Air at 0.7 MPa pushes this piston to and fro with 20 N to turn a shaft; 2,000 a year. Measure from the bore's axis and the piston's middle at mid-stroke.

The bore is 6 mm out to 14.75 mm either side of the middle, then opens to 6.5 mm for the covers, which close it at 15.9 mm. Its middle is widened to 6.6 mm and is back to 6 at 4.7 mm out; seals must stay off the wider parts. The shaft crosses 5.5 mm to one side. Its pinion is 5 mm wide, with 15 teeth of module 0.5, 20°, shift +0.3, of which five work. Flats on the pinion, 3.4 mm from the shaft's axis, must land on the piston 3.4 mm either side of mid-stroke and end its travel.

The piston carries two lip seals 6 × 3.6 × 1.4, two split guide rings (4.4 inside, 1.5 wide) and two 3 × 2 magnets, which work switches on the side away from the shaft.

Stainless 303 turns and mills easily, and it lets the magnets' field through. The piston is 5.8 mm across, so only rings and seals touch the bore. At 24 mm long it stays 0.5 mm off the covers at full travel.

From the middle outward come the rack, the guide rings at 7.5 mm and the seals at 9.7 mm. At full travel the seals are still 1.6 mm from the widened middle, and their grooves end 0.05 mm short of the wider ends.

The rack side is milled flat 2.1 mm from the axis, which is 3.4 mm from the shaft, so the pinion's flats land on it squarely. The flat is 13.6 mm long, so its shoulders clear the idle teeth. Five gaps are milled across it, 1.125 mm deep.

The magnet pockets enter from the back, 9 mm apart. Between their floors and the tooth gaps 1.4 mm of steel remains. A centre in one end takes the tailstock.

The part in build123d (millimetres):

```python
"""Rack piston. Along x, with the rack toward -y and the magnets toward +y, away from the shaft."""

from math import pi, radians, tan
from build123d import *

EDGE = 0.2
LEAD_IN = 0.3
BORE_Y = 5.5
MODULE, WHEEL_TEETH, SECTOR_TEETH, PRESSURE_ANGLE = 0.5, 15, 5, 20
SHIFT = 0.3
RACK_BACKLASH = 0.02
PITCH_R = MODULE * WHEEL_TEETH / 2
TOOTH_PITCH = pi * MODULE
STOP_FLAT = PITCH_R + MODULE * (SHIFT - 1)  # from the shaft's axis to its stop flats, and to the rack's tips
CENTRE_ANGLE = 60
PISTON_D, PISTON_L, RACK_FLAT_L = 5.8, 24, 13.6  # the flat's shoulders clear the pinion's idle teeth over the whole inner travel
PISTON_CENTRE_D = 1.6  # for the tailstock
WEAR_X, WEAR_GROOVE_W, WEAR_GROOVE_D = 7.5, 1.6, 4.4  # set out to either side of the bore's undercut
SEAL_X, SEAL_GROOVE_W, SEAL_GROOVE_D = 9.7, 1.6, 3.6
MAGNET_D = 3
MAGNET_PITCH = 9
MAGNET_FLOOR = 0.4
MAGNET_POCKET_D = MAGNET_D + 0.1
SIDES = (-1, 1)
UNDER_TOP = (Align.CENTER, Align.CENTER, Align.MAX)


def chamfer_mouth(d, size=EDGE, angle=45):
    """A lead-in on a hole of that diameter, at each current location."""
    Cone(d / 2, d / 2 + size, size / tan(radians(angle)), align=UNDER_TOP, mode=Mode.SUBTRACT)


tips = STOP_FLAT - BORE_Y
with BuildPart() as piston:
    with BuildSketch() as section:
        Rectangle(PISTON_L, PISTON_D / 2, align=(Align.CENTER, Align.MIN))
        chamfer(section.vertices().group_by(Axis.Y)[-1], LEAD_IN)
        for x, width, d in ((WEAR_X, WEAR_GROOVE_W, WEAR_GROOVE_D), (SEAL_X, SEAL_GROOVE_W, SEAL_GROOVE_D)):
            with Locations(*[(s * (x + width / 2), d / 2) for s in SIDES]):
                Rectangle(width, PISTON_D, align=(Align.CENTER, Align.MIN), mode=Mode.SUBTRACT)
    revolve(axis=Axis.X)
    with Locations(Plane.YZ.offset(PISTON_L / 2)):
        chamfer_mouth(0, PISTON_CENTRE_D / 2, CENTRE_ANGLE / 2)
    with BuildSketch():
        with Locations((0, tips)):
            Rectangle(RACK_FLAT_L, PISTON_D, align=(Align.CENTER, Align.MAX))
            with GridLocations(TOOTH_PITCH, 0, SECTOR_TEETH, 1):
                mouth = TOOTH_PITCH / 2 + RACK_BACKLASH + 2 * MODULE * tan(radians(PRESSURE_ANGLE))
                Trapezoid(mouth, 2.25 * MODULE, 90 - PRESSURE_ANGLE, align=(Align.CENTER, Align.MIN))
    extrude(amount=PISTON_D / 2, both=True, mode=Mode.SUBTRACT)
    with BuildSketch(Plane.XZ.offset(-MAGNET_FLOOR)):
        with GridLocations(MAGNET_PITCH, 0, 2, 1):
            Circle(MAGNET_POCKET_D / 2)
    extrude(amount=-PISTON_D / 2, mode=Mode.SUBTRACT)

result = piston.part
```
